Background: a sprung suction lance slides in an aluminium sleeve. At its inner end it needs a head that seals, takes the spring and ends the travel both ways.

Requirements:
- Sleeve bore Ø18 mm. Measured from the inner end of the lance's bush, it runs 39 mm to a step down to Ø16 mm.
- Travel 25 mm, stopped by the bush's end (a ring of Ø16 to Ø18 mm) and by that step.
- Lance: male thread M12x1, 12 mm long, with a shoulder at its foot; it is glued into the head at assembly.
- Spring: Ø15 mm outside, 1.2 mm wire, pressing with 24 to 34 N on the inner face.
- Vacuum of 0.85 bar on the spring's side, free air on the other; must not leak or bind over 10 million strokes.
- 3,000 a year.

The stops fix the length: 39 mm of bore less 25 mm of travel leaves 14 mm. That also covers the whole 12 mm of the lance's thread. The glue must fill this thread all round: it keeps air from leaking along it to the vacuum, and the head from unscrewing.

The outside is Ø17.9 mm, a loose fit in the 18 mm bore, because an O-ring does the sealing. A 15 x 1.5 mm ring sits in a groove 2 mm wide with a floor of Ø15.5 mm. The gap to the bore is 1.25 mm, so the ring is squeezed by about 17%: enough to seal, with low friction. The groove lies in the middle, and 1.75 mm of wall remains between its floor and the thread.

The flat inner face gives the spring a full seat between the thread and the rim. Edges have 0.3 mm chamfers, which still leave a ring to meet the stops. Free-cutting brass turns quickly from bar and slides on aluminium without seizing.

The model, in OpenSCAD:

```openscad
// Lance piston.

$fn = 96;

lance_thread = 12;
lance_play = 0.05;
guide_d = 18;
piston_l = 14;
piston_groove = [15.5, 2];  // floor diameter, width
chamfer = 0.3;

module lance_piston_section() {
    bore = lance_thread / 2;
    outer = guide_d / 2 - lance_play;
    polygon([
        [bore, 0],
        [outer - chamfer, 0],
        [outer, chamfer],
        [outer, piston_l - chamfer],
        [outer - chamfer, piston_l],
        [bore, piston_l]
    ]);
}

module ring_section(inner_d, outer_d, z0, z1) {
    translate([inner_d / 2, z0])
        square([(outer_d - inner_d) / 2, z1 - z0]);
}

module piston() {
    floor_d = piston_groove[0];
    width = piston_groove[1];
    rotate_extrude()
        difference() {
            lance_piston_section();
            ring_section(floor_d, guide_d, (piston_l - width) / 2, (piston_l + width) / 2);
        }
}

piston();
```
